In a ratcheting pipe cutter this pawl keeps a 2.8 mm thick toothed blade from springing back between squeezes. It hangs on a 4 mm pin in a pocket 6.4 mm wide. From that pin, the blade's pivot lies at (-41.3, -32.3); the tooth tips run at 47.6 mm radius about it, the gullets reach in to 44.3 mm, and the tooth to be held presses down on the pawl at about (4.4, -25.8), with a radial flank. The load is 2,500 N. A light spring pushes the pawl towards the teeth. To free the blade, two cam plates, one on each side of it and 1.65 to 3.5 mm from its middle plane, push the pawl outwards, and a thumb must manage this under load. Greased, but open to dust; 60,000 a year.

The cams pass on either side of the blade while the nose must enter its teeth, so the pawl has two thicknesses: a 6 mm shank for the plates to push on and a 2.8 mm nose that slips between them. Metal injection moulding gives that form in one piece at this volume. The steel is 42CrMo4, hardened to 50 HRC and blackened.

The holding face lies along the tooth's flank, within 2° of square to the line to the pin. The load therefore goes almost straight into the pin, and a thumb can still draw the nose out.

The shank bows outwards round the teeth, which puts it about 8 mm off the line of load. At 5 mm wide it sees 2,500 × 8 / 25 = 800 MPa in bending plus 83 MPa in tension, well within the hardened steel's strength. The pin hole has 0.2 mm of play.

CAD program (CadQuery, mm):

```python
"""Holding pawl."""

from math import cos, radians, sin, tan
import cadquery as cq


def polar(radius, angle, centre=(0, 0)):
    return centre[0] + radius * cos(radians(angle)), centre[1] + radius * sin(radians(angle))


def turned(point, angle, origin=(0, 0)):
    x, y = polar(point[1], angle + 90, polar(point[0], angle, origin))
    return (x, y, *point[2:])


HOLD_AT = (41.3, 32.3)  # the holding pawl's pin
DOWEL_D = 4
BLADE_T = 2.8
ROOT_R = 44.7
ROOT_ROUND = 0.6
PAWL_PLAY = 0.2
HOLD_HALF = 3
HOLD = [(6.1, -29.7, 1.8), (7.3, -32.6, 1.2), (12.4, -32.4, 1.5), (14, -20, 20), (14, -11.5, 15), (12.4, -5.3, 8), (3.2, 4.2, 4.2), (-4.2, 4.2, 4.2), (-4.2, -4.2, 4.2), (4.4, -4.2, 6), (7.2, -6.8, 3), (9, -18.2, 10)]
HOLD_FACE = 8.1  # its face lies along the tooth's flank, nearly square to the line from its pin, so that a thumb can draw it out under load
HOLD_NOSE = [(ROOT_R + 0.1, 0, ROOT_ROUND), (ROOT_R + 0.1, -1.2, ROOT_ROUND), (48, -4.7, 2), (51, -4.7, 0.5), (51.3, 3.5, 0.5), (48.3, 0, 2)]  # from the blade's pivot, x along the face


def profile(corners):
    """A closed outline of (x, y, radius) corners."""
    points = [cq.Vector(x, y) for x, y, _ in corners]
    arcs = []
    for i, (_, _, radius) in enumerate(corners):
        corner = points[i]
        back = (points[i - 1] - corner).normalized()
        ahead = (points[(i + 1) % len(points)] - corner).normalized()
        half = back.getAngle(ahead) / 2
        start = corner + back * (radius / tan(half))
        middle = corner + (back + ahead).normalized() * (radius / sin(half) - radius)
        end = corner + ahead * (radius / tan(half))
        if arcs and (arcs[-1][2] - start).Length < 1e-6:
            arcs[-1] = (arcs[-1][0], start, end)  # two rounds that meet are one arc
        else:
            arcs.append((start, middle, end))

    outline = cq.Workplane("XY").moveTo(arcs[-1][2].x, arcs[-1][2].y)
    for start, middle, end in arcs:
        outline = outline.lineTo(start.x, start.y).threePointArc((middle.x, middle.y), (end.x, end.y))
    return outline.close()


body = profile(HOLD).extrude(HOLD_HALF, taper=0.5)
nose = profile([turned(c, HOLD_FACE, (-HOLD_AT[0], -HOLD_AT[1])) for c in HOLD_NOSE]).extrude(BLADE_T / 2, taper=0.5)
bore = cq.Workplane("XY").circle((DOWEL_D + PAWL_PLAY) / 2).extrude(HOLD_HALF, both=True)

result = body.union(nose).mirror("XY", union=True).cut(bore)
```
